Each upper tread of a colon robot must run the opposite way to the worm wheel that drives it. This shaft gear carries that wheel at one end and turns a reversing gear at the other. Distances run along its axis from the robot's middle, in mm.

- Fixed threaded pin on the axis, 1.194 over its crests.
- Walls at 0.4 and 9.25 take the end thrust.
- Worm wheel from 7 to 9, with a hexagon hole 2.50 across flats, put on from the outer end.
- Reversing gear: 20 teeth, module 0.4, from 4.9 to 5.7, its axis 8.0 away, ratio 1:1. The bay round it ends at 5.9.
- Between 0.65 and 4.65 the shaft passes through a tread's loop, which leaves 3.1 round the axis.
- Body skin: 4.43 from the axis.
- Torque 17 mNm in a jam. Wet.
- 20 a year.

A ratio of 1:1 at 8.0 mm between axes gives 20 teeth of module 0.4, and the 8.8 mm tip circle lies level with the skin. In a jam a tooth takes 17 / 4 = 4.3 N, about 42 MPa at the root of a full tooth on the 0.8 mm face. These teeth are cut 0.08 mm thinner for backlash, which makes it about 52 MPa. That is high, but acetal bears it briefly.

Without a cover the bay would be open to the bowel, and as the robot crawls forward the outer sides of the two gears run towards each other, so they could draw in and pinch the bowel wall. The body's designer is therefore asked for a smooth cover 0.4 mm thick over both gears, reaching from the skin beside the bay in to 4.9, with its underside 4.55 mm from the gears' axes to clear the tips by 0.15 mm. Its top stands 0.52 mm above the skin, still 0.2 mm below the tread's outside. In front it curves down round the reversing gear to the nose, because an edge on top of that gear would be one more place where teeth run in. Behind, it runs on past the end of the bay and slopes down to the skin, because this gear's teeth would run in under an open rear edge. The body still lacks this cover, and no robot goes into a patient without it.

Gear and hub are one piece, turned from rod and then hobbed. The hub is 3.4 mm in diameter, so it passes through the tread's loop with 1.4 mm to spare. Its 1.3 mm bore turns directly on the pin, and acetal needs no grease there.

The outer end is milled to a hexagon of 2.53 mm, onto which the worm wheel is pressed. A chamfer at its tip leads the wheel on.

The hub is 8.65 mm long between walls 8.85 mm apart. Only its narrow ends touch them, so the teeth never rub on the bay.

The part in CadQuery (millimetres):

```python
"""Wheel spur."""

from math import acos, cos, pi, radians, sin, sqrt, tan
import cadquery as cq

TREAD_IN = 0.65
SLOT_IN = 0.4
SLOT_OUT = 4.9
END_PLAY = 0.1
EDGE = 0.15
HUB_IN = SLOT_IN + END_PLAY
THRUST_D, THRUST_L = 2.2, TREAD_IN - HUB_IN  # a boss at each end of a hub takes the thrust, so that no rim or tooth meets a wall
PRESSURE_ANGLE = 20
WHEEL_W = 2
WHEEL_IN = 7
WHEEL_END = WHEEL_IN + WHEEL_W + THRUST_L
SPUR_MODULE, SPUR_TEETH, SPUR_W, SPUR_IN, SPUR_BACKLASH = 0.4, 20, 0.8, SLOT_OUT, 0.08  # they lie beside the upper treads, their tips flush with the skin and 0.15 under the cover asked for on the body
HEX_AF, HEX_PRESS, HUB_D, HUB_BORE = 2.5, 0.03, 3.4, 1.3


def polar(r, angle):
    return r * cos(angle), r * sin(angle)


def gear_outline(plane, module, teeth, backlash):
    """Involute teeth, one of them centred on the x axis."""
    pitch_r = module * teeth / 2
    pressure = radians(PRESSURE_ANGLE)
    base_r, root_r, tip_r = pitch_r * cos(pressure), pitch_r - 1.25 * module, pitch_r + module
    middle_r = (base_r + tip_r) / 2

    def half(r):
        slope = acos(min(base_r / r, 1))
        return pi / teeth / 2 - backlash / pitch_r / 2 + tan(pressure) - pressure - tan(slope) + slope

    gear = plane.moveTo(*polar(root_r, -half(root_r)))
    for k in range(teeth):
        middle = 2 * pi * k / teeth

        def flank(way, r):
            return polar(r, middle + way * half(r))

        gear = (
            gear.lineTo(*flank(-1, base_r))
            .threePointArc(flank(-1, middle_r), flank(-1, tip_r))
            .threePointArc(polar(tip_r, middle), flank(1, tip_r))
            .threePointArc(flank(1, middle_r), flank(1, base_r))
            .lineTo(*flank(1, root_r))
            .threePointArc(
                polar(root_r, middle + pi / teeth),
                polar(root_r, middle + 2 * pi / teeth - half(root_r)),
            )
        )
    return gear.close()


def hub_outline(end):
    """Half section of the spur's hub, as (radius, across), between its two thrust bosses."""
    bore, boss, r = HUB_BORE / 2, THRUST_D / 2, HUB_D / 2
    return [(bore, HUB_IN + EDGE), (bore + EDGE, HUB_IN), (boss, HUB_IN), (boss + THRUST_L, TREAD_IN), (r, TREAD_IN),
            (r, end + boss - r), (boss, end), (bore + EDGE, end), (bore, end - EDGE)]


start = SPUR_IN
width = SPUR_W
end = WHEEL_END
hexagon = WHEEL_IN

hub = (
    cq.Workplane("XZ")
    .polyline(hub_outline(end))
    .close()
    .revolve(360, (0, 0, 0), (0, 1, 0))
)

# the hub's end is a hexagon, its corners chamfered by the hub's cone
around_hexagon = (
    cq.Workplane("XY", origin=(0, 0, hexagon))
    .circle(HUB_D)
    .polygon(6, 2 * (HEX_AF + HEX_PRESS) / sqrt(3))
    .extrude(end - hexagon)
)

teeth = (
    gear_outline(cq.Workplane("XY", origin=(0, 0, start)), SPUR_MODULE, SPUR_TEETH, SPUR_BACKLASH)
    .moveTo(0, 0)
    .circle(HUB_D / 2 - 0.2)
    .extrude(width)
)

result = hub.cut(around_hexagon).union(teeth)
```
